- Holds the fixed end of a small gas strut that supports a mower's hinged nose.
- Datum: the inner side face of a roll hoop's upright leg, a 50 mm square steel tube with corners rounded to 8 mm.
- The strut's middle plane is 53 mm from that face. Its pivot lies 5 mm ahead of the leg's centreline.
- The strut's eye turns on a shoulder screw: 12 mm long shoulder of 8 mm, seated on the boss, with an M6 thread reaching 11 mm in. The eye's middle is 6 mm from the seat.
- Strut force: 60 N, across the boss.
- 150 a year; outdoors under a cover.

The strut needs a stand-off of 53 - 6 = 47 mm from the hoop, with a thread in its end. A folded bracket would need a blank, a bend and a weld nut. A piece of round bar needs a saw cut and one tapped hole.

I take 20 mm S355 bar. On the leg's face the flat is 17 mm either side of the centreline. The boss sits 5 mm off centre and reaches 15 mm, so it stands wholly on the flat with room for a weld round it. Above 24 mm it would run into the rounded corner.

Strength doesn't decide anything: 60 N × 53 mm is 3.2 N m, about 4 MPa at the weld.

The M6 hole is blind and 16 mm deep, so the screw seats on its shoulder before it can bottom.

CAD program (FreeCAD, mm):

```python
"""Strut boss. z = 0 is the tapped end, on which the screw's shoulder seats; the far end is welded to the hoop's leg.

HOOP_Y (the leg's centreline) and NOSE_STRUT_Y (the strut's middle plane) are measured from the mower's middle.
"""

import FreeCAD as App
import Part
from FreeCAD import Vector

HOOP = 50
HOOP_Y = 340
SHOULDER_L = 12
NOSE_STRUT_Y = 262
STRUT_BOSS_D = 20
STRUT_TAP = 16

STRUT_BOSS_L = HOOP_Y - HOOP / 2 - NOSE_STRUT_Y - SHOULDER_L / 2

boss = Part.makeCylinder(STRUT_BOSS_D / 2, STRUT_BOSS_L)
bore = Part.makeCylinder(6 / 2, STRUT_TAP, Vector(0, 0, 0), Vector(0, 0, 1))

result = boss.cut(bore)
Part.show(result)
```
